- Foot of a robot's steel table: it joins one leg to a concrete floor.
- Datum: the leg's axis. The leg is an upright steel tube, 80 mm square, at one corner of the table.
- The floor takes M12 anchors with 24 mm washers. They are drilled and tightened from above with the table in place.
- Room: at most 140 mm outward from the datum on the two outer sides.
- Load: 1.5 kN upward (a 1,029 N m tilting moment over 0.7 m, taken by one foot), 2.1 kN downward and 0.5 kN sideways.
- Dry workshop with dust and weld spatter.
- 800 a year.

The anchors must be reached from above, so the plate reaches outward from the leg: 50 mm on the two outer sides, and 10 mm on the inner ones for the weld. That makes it 140 mm square.

Three 14 mm holes sit round the outer corner. Their centres are 32 mm from the line of the leg's faces, which leaves 20 mm between washer and leg for the weld and a socket.

With 1.5 kN on one anchor, the plate bends along the leg's 80 mm face: 1,500 × 32 / (80 × 10² / 6) = 36 MPa at 10 mm thickness. S235 carries that easily and welds well to the leg.

A flat outline with round holes suits laser cutting, with no tooling. The corners have a 10 mm radius, and the plate is painted together with the table.

The model, in OpenSCAD:

```openscad
// Shoe. The origin is the middle of its underside; the leg's axis stands at x = -20, y = -20, and the outer sides face +x and +y.

$fn = 96;
eps = 0.01;

SHOE_W = 140;
SHOE_T = 10;
SHOE_R = 10;
SHOE_HOLES = [[52, 52], [52, -40], [-40, 52]];
SHOE_HOLE_D = 14;

module panel(length, width, radius) {
    offset(r = radius)
        square([length - 2 * radius, width - 2 * radius], center = true);
}

module drill(spots, d, depth) {
    for (spot = spots)
        translate([spot[0], spot[1], -eps])
            cylinder(d = d, h = depth + 2 * eps);
}

difference() {
    linear_extrude(height = SHOE_T)
        panel(SHOE_W, SHOE_W, SHOE_R);
    drill(SHOE_HOLES, SHOE_HOLE_D, SHOE_T);
}
```
